Rain that gets into a drone's arm tube must not reach the speed controller at its end. A seal is needed where the leads pass from the one to the other.
- It lies in a 50 mm bore, against a flat shoulder with a 32 mm hole through it.
- The tube, 50 outside and 46 inside, presses on the other face. Its end stops 2.4 mm from the shoulder.
- Leads, from the bore's centre: two of 6.5 mm at 5.5 to either side and 7 up; one of 4 mm at 12.5 up.
- The leads already carry 12 mm plugs when the seal goes on.
- -20 to 50 °C outside, warmer beside the controller.
- Yearly need: 400.

Silicone stays soft in the cold and stands the controller's warmth. The seal is flat, so it is cut from 3 mm sheet on the laser.

The tube squeezes it from 3 to 2.4 mm, a fifth of its thickness, on a ring 1.8 mm wide. The disc is 49.6 mm across, so it drops into the 50 mm bore without buckling.

The holes are slightly tight: 6.2 mm on the power leads and 3.8 on the signal lead. Plugs of 12 mm can't pass them, so a 0.4 mm slit runs from each hole to the rim and the seal is opened over the leads. The slits are its weak point. They leave by separate ways, left, right and up, so none joins two holes. Left empty they would let rain through: each is cut 0.4 mm wide, and the leads, 0.2 to 0.3 mm thicker than their holes, spread it further. So the slits are filled with neutral-cure silicone sealant once the seal is on the leads, and the seal is pushed home before this sets. A spray test has to show that they stay shut.

The model, in build123d:

```python
"""Tube seal. The tube's end squeezes it, and it closes the controller's bay round the leads. It is drawn lying flat, with its origin on the bore's axis; y is up in the bore."""

from build123d import *

TUBE_D = 50
TUBE_SEAL_T = 3
POD_LEADS = [(-5.5, 7), (5.5, 7), (0, 12.5)]
UP, DOWN = (Align.CENTER, Align.CENTER, Align.MIN), (Align.CENTER, Align.CENTER, Align.MAX)
CUT = Mode.SUBTRACT


def at(x, y, z, up=(0, 0, 1)):
    """A place whose z axis points along up."""
    return Location(Plane((x, y, z), x_dir=(0, 1, 0) if abs(Vector(up).normalized().X) > 0.99 else Vector(1, 0, 0).project_to_plane(Plane((0, 0, 0), z_dir=up)), z_dir=up))


def holes(places, d, depth):
    """Holes down each place's z axis."""
    with Locations(*places):
        Cylinder(d / 2, depth, align=DOWN, mode=CUT)


def level(z, points, up=(0, 0, 1)):
    return [at(x, y, z, up) for x, y in points]


def slit_to_rim(holes_at, headings, width=0.4):
    """Cuts from holes outward, by which a seal goes over leads that have their plugs on."""
    with Locations(*(Pos(*p) * Rot(0, 0, a) for p, a in zip(holes_at, headings))):
        Box(TUBE_D, width, TUBE_D, align=(Align.MIN, Align.CENTER, Align.CENTER), mode=CUT)


with BuildPart() as seal:
    Cylinder(TUBE_D / 2 - 0.2, TUBE_SEAL_T, align=UP)
    holes(level(TUBE_SEAL_T, POD_LEADS[:2]), 6.2, TUBE_SEAL_T)
    holes(level(TUBE_SEAL_T, POD_LEADS[2:]), 3.8, TUBE_SEAL_T)
    slit_to_rim(POD_LEADS, (180, 0, 90))  # filled with neutral-cure silicone sealant once the seal is on the leads

result = seal.part
```
